A belt pulley must grip a servo motor's plain shaft, without key or flat, and come off again. This part sits between them and does the gripping. Depths are from the housing's joint face.

The shaft is 14 k6 and its end lies 7 deep; the motor is behind. The shaft's end should fix how deep the pulley sits.

The steel pulley has an M18 x 1 thread from 4.5 above the joint to 9 deep. Behind it is a 5° cone (a side) that widens to 20.8 across at 21.5 deep, where the pulley ends. The fitter turns the pulley with 15 Nm and must hold this part still from the cover side. With paste on thread and cone (friction 0.06) that gives about 22 kN on the cone.

It must carry 3 Nm at 6,000 rpm. Room: a 30 mm hole behind the pulley, and 21 above the joint. 800 a year.

Dry steel at friction 0.15 needs 3,000 / (7 x 0.15) = 2.9 kN on the shaft, so 22 kN on the cone leaves plenty, provided the sleeve closes easily. I turn it from 42CrMo4, as its neck is strained at each tightening, and leave it bright with a film of oil outside only.

Six slits, 0.8 mm wide, run 20 mm in from the rear and make six fingers. A round-bottomed neck, 4 mm wide and 16.4 across, leaves 1.2 mm of wall over the bore, where the fingers bend. The cone is relieved by 0.3 mm in front of 15 mm depth, so the pulley presses the free ends.

The bore is 14.02 mm, a hand fit. Its floor lies 7 mm deep and stops on the shaft's end, which places the pulley. A broached socket for an 8 mm key runs through from the front; round it, enough of the floor remains as a stop.

The part in CadQuery (millimetres):

```python
"""Motor sleeve."""

import math
import cadquery as cq

BASE_DEPTH = 30
HOLE_BREAK = 0.3
MOTOR_SHAFT_D = 14  # k6
MOTOR_SHAFT_L = 30
MOTOR_BORE_D = MOTOR_SHAFT_D + 0.02  # F7, so that the sleeve goes on by hand
PLATE_THICK = 7
THREAD_D = 18  # M18 x 1
THREAD_FRONT = 6
THREAD_REAR = -7
THREAD_LEAD = 0.8
NECK_W = 4  # lets the fingers bend
MOTOR_NECK_D = 16.4
CONE_ANGLE = 5  # degrees a side
CONE_SMALL_D = 19
CONE_FRONT = THREAD_REAR - NECK_W
CONE_STEP = 0.3  # the cone is relieved near the neck, so that the pulley presses the fingers' free ends
CONE_STEP_Z = -15
SLEEVE_REAR = -27.5
SLITS = 6
SLIT_W = 0.8
SLIT_END = THREAD_REAR - 0.5
MOTOR_BORE_END = MOTOR_SHAFT_L - BASE_DEPTH - PLATE_THICK  # the bore's floor stops on the shaft's end
MOTOR_SOCKET_AF = 8.1  # for an 8 mm key
MOTOR_SOCKET_DEPTH = THREAD_FRONT - MOTOR_BORE_END
CHIP_ROOM = 1.5  # the socket runs through, so the drill only goes this far on into the bore
SOCKET_R = 0.5
LEAD = 0.5  # lead-in chamfers


def cone_r(z):
    """Radius of the clamping cone at z."""
    return CONE_SMALL_D / 2 + (CONE_FRONT - z) * math.tan(math.radians(CONE_ANGLE))


def cone_profile():
    """Outside of a sleeve from its rear face to the neck: the cone that the pulley rides on, a small step, and the relieved part."""
    relief = CONE_STEP_Z + 2 * CONE_STEP
    return [(cone_r(SLEEVE_REAR) - HOLE_BREAK, SLEEVE_REAR), (cone_r(SLEEVE_REAR + HOLE_BREAK), SLEEVE_REAR + HOLE_BREAK),
            (cone_r(CONE_STEP_Z), CONE_STEP_Z), (cone_r(relief) - CONE_STEP, relief), (cone_r(CONE_FRONT) - CONE_STEP, CONE_FRONT)]


def clamping_sleeve(shaft_d, bore_end, neck_d, socket_af, socket_depth, nose):
    """A slit cone behind a thread; nose is the outline in front of the thread, out to the end face."""
    thread, end = THREAD_D / 2, nose[-1][1]
    neck = (
        cq.Workplane("XZ")
        .pushPoints([(neck_d / 2 + THREAD_D / 2, THREAD_REAR - NECK_W / 2)])
        .slot2D(THREAD_D, NECK_W)
        .revolve(360, (0, 0, 0), (0, 1, 0))
    )
    sleeve = (
        cq.Workplane("XZ")
        .polyline([(0, SLEEVE_REAR), *cone_profile(), (thread, CONE_FRONT), (thread, THREAD_FRONT - THREAD_LEAD), *nose, (0, end)])
        .close()
        .revolve(360, (0, 0, 0), (0, 1, 0))
        .cut(neck)
        # bore for the shaft
        .faces("<Z").workplane(origin=(0, 0, SLEEVE_REAR))
        .cskHole(shaft_d, shaft_d + 2 * LEAD, 90, bore_end - SLEEVE_REAR)
        # socket for the key that holds the sleeve
        .faces(">Z").workplane(origin=(0, 0, end))
        .cskHole(socket_af, 2 * (socket_af / math.sqrt(3) + HOLE_BREAK), 90, socket_depth + CHIP_ROOM)
    )
    socket = (
        cq.Workplane("XY", origin=(0, 0, end))
        .polygon(6, 2 * socket_af / math.sqrt(3))
        .extrude(-socket_depth)
        .edges("|Z").fillet(SOCKET_R)
    )
    sleeve = sleeve.cut(socket)
    slit = cq.Workplane("XY", origin=(0, 0, SLEEVE_REAR)).rect(2 * THREAD_D, SLIT_W).extrude(SLIT_END - SLEEVE_REAR)
    for k in range(SLITS // 2):
        sleeve = sleeve.cut(slit.rotate((0, 0, 0), (0, 0, 1), k * 360 / SLITS))
    return sleeve


nose = [(THREAD_D / 2 - THREAD_LEAD, THREAD_FRONT)]

result = clamping_sleeve(MOTOR_BORE_D, MOTOR_BORE_END, MOTOR_NECK_D, MOTOR_SOCKET_AF, MOTOR_SOCKET_DEPTH, nose)
```
